- Second reduction in a toy's gearbox, between two acetal gears.
- It runs on a fixed steel pin, 2.0 mm in diameter. Heights count from the seat at the pin's foot; a fixed boss limits it at 9.1 mm.
- Driven by a 10-tooth pinion: module 0.5, profile shift 0.35, centre distance 11.25 mm, heights 2.7 to 5.6 mm. A disc of 14.1 mm begins above that pinion. Ratio 3.5:1.
- Drives a 32-tooth gear: module 0.6, profile shift −0.35, centre distance 12.6 mm, heights 0.3 to 2.5 mm. A hub of 5.2 mm rises from it. Ratio 3.2:1.
- 900 rpm. Torque 7 mN m running and 37 mN m if a child holds the wheels, losses neglected.
- Greased, indoors.
- Yearly need: 100,000.

The ratios settle the teeth: 35 of module 0.5 above, 10 of module 0.6 below. The lower pinion is the loaded end. At 37 mN m its teeth carry 37/3 = 12 N, which is why this stage has the coarser module. PA6 is tough under such a jolt and pairs well with the acetal gears on both sides. It is moulded in one piece.

The pinion is 2.9 mm long and, resting on its seat, covers the whole face of the gear it drives. The wheel starts on top of it, 0.4 mm above that gear, and is 2.2 mm thick, so it ends 0.5 mm below the disc overhead. Its tip radius of 9.1 mm clears the neighbouring hub by 0.9 mm.

Profile shifts of +0.35 on the pinion and −0.35 on the wheel match the mating gears and strengthen the small teeth. A 5.2 mm hub lengthens the 2.1 mm bore to 8.7 mm, against tilting, with 0.4 mm of end play.

The model, in CadQuery:

```python
"""Middle gear."""

import math
import cadquery as cq

RIB_DRAFT = 0.7
PLAY = 0.2
LEAD_IN = 0.3
MODULE = 0.5
MIDDLE_MODULE = 0.6
PRESSURE_ANGLE = 20
BACKLASH = 0.05
MOTOR_PINION = (8, MODULE, 0.4, 0.7)  # teeth, module, profile shift and addendum in modules
MIDDLE_WHEEL = (35, MODULE, -0.35, 1)
MIDDLE_PINION = (10, MIDDLE_MODULE, 0.35, 0.9)
CROWN_DISC_T = 1.2
ROOT_GAP = 0.15
RUN_BORE = 2.1
HUB_D = 5.2
MIDDLE_ANGLE, CROWN_ANGLE, GEAR_SEAT, GEAR_FACE, PINION_FACE = -52, 9, 30, 2.2, 2.9


def tan(angle):
    return math.tan(math.radians(angle))


def polar(radius, angle):
    return radius * math.cos(math.radians(angle)), radius * math.sin(math.radians(angle))


def pitch_radius(gear):
    return gear[0] * gear[1] / 2


def tip_radius(gear):
    return pitch_radius(gear) + gear[1] * (gear[2] + gear[3])


CROWN_SEAT = GEAR_SEAT + PINION_FACE - PLAY
MOTOR_Z = CROWN_SEAT + PINION_FACE + CROWN_DISC_T + ROOT_GAP + tip_radius(MOTOR_PINION)
GEAR_TOP = MOTOR_Z - 0.8


def spur(gear, turn=0, z=0):
    """An involute gear's outline at height z, with a tooth at that angle."""
    teeth, module, shift, _ = gear
    pitch, tip = pitch_radius(gear), tip_radius(gear)
    base, root = polar(pitch, PRESSURE_ANGLE)[0], pitch - module * (1.25 - shift)
    thick = module * (math.pi / 2 + 2 * shift * tan(PRESSURE_ANGLE)) - BACKLASH

    def involute(radius):
        angle = math.acos(min(1, base / radius))
        return math.tan(angle) - angle

    def half_angle(radius):
        return math.degrees(thick / (2 * pitch) + involute(pitch) - involute(radius))

    foot = max(base, root)
    flank = (foot + tip) / 2
    sketch = cq.Workplane("XY", origin=(0, 0, z)).moveTo(*polar(root, turn - half_angle(root)))
    for k in range(teeth):
        middle = turn + 360 * k / teeth
        if root < base:
            sketch = sketch.lineTo(*polar(foot, middle - half_angle(foot)))
        sketch = (
            sketch.threePointArc(polar(flank, middle - half_angle(flank)), polar(tip, middle - half_angle(tip)))
            .lineTo(*polar(tip, middle + half_angle(tip)))
            .threePointArc(polar(flank, middle + half_angle(flank)), polar(foot, middle + half_angle(foot)))
        )
        if root < base:
            sketch = sketch.lineTo(*polar(root, middle + half_angle(root)))
        if k < teeth - 1:
            sketch = sketch.lineTo(*polar(root, middle + 360 / teeth - half_angle(root)))
    return sketch.close()


pinion = spur(MIDDLE_PINION, MIDDLE_ANGLE + 180 / MIDDLE_PINION[0]).extrude(PINION_FACE)
wheel = spur(MIDDLE_WHEEL, CROWN_ANGLE, PINION_FACE).extrude(GEAR_FACE)
hub = (
    cq.Workplane("XY", origin=(0, 0, PINION_FACE + GEAR_FACE))
    .circle(HUB_D / 2)
    .extrude(GEAR_TOP - GEAR_SEAT - PINION_FACE - GEAR_FACE, taper=RIB_DRAFT)
)

result = (
    pinion.union(wheel)
    .union(hub)
    .faces("<Z")
    .workplane(origin=(0, 0, 0))
    .cskHole(RUN_BORE, RUN_BORE + 2 * LEAD_IN, 90)
)
```
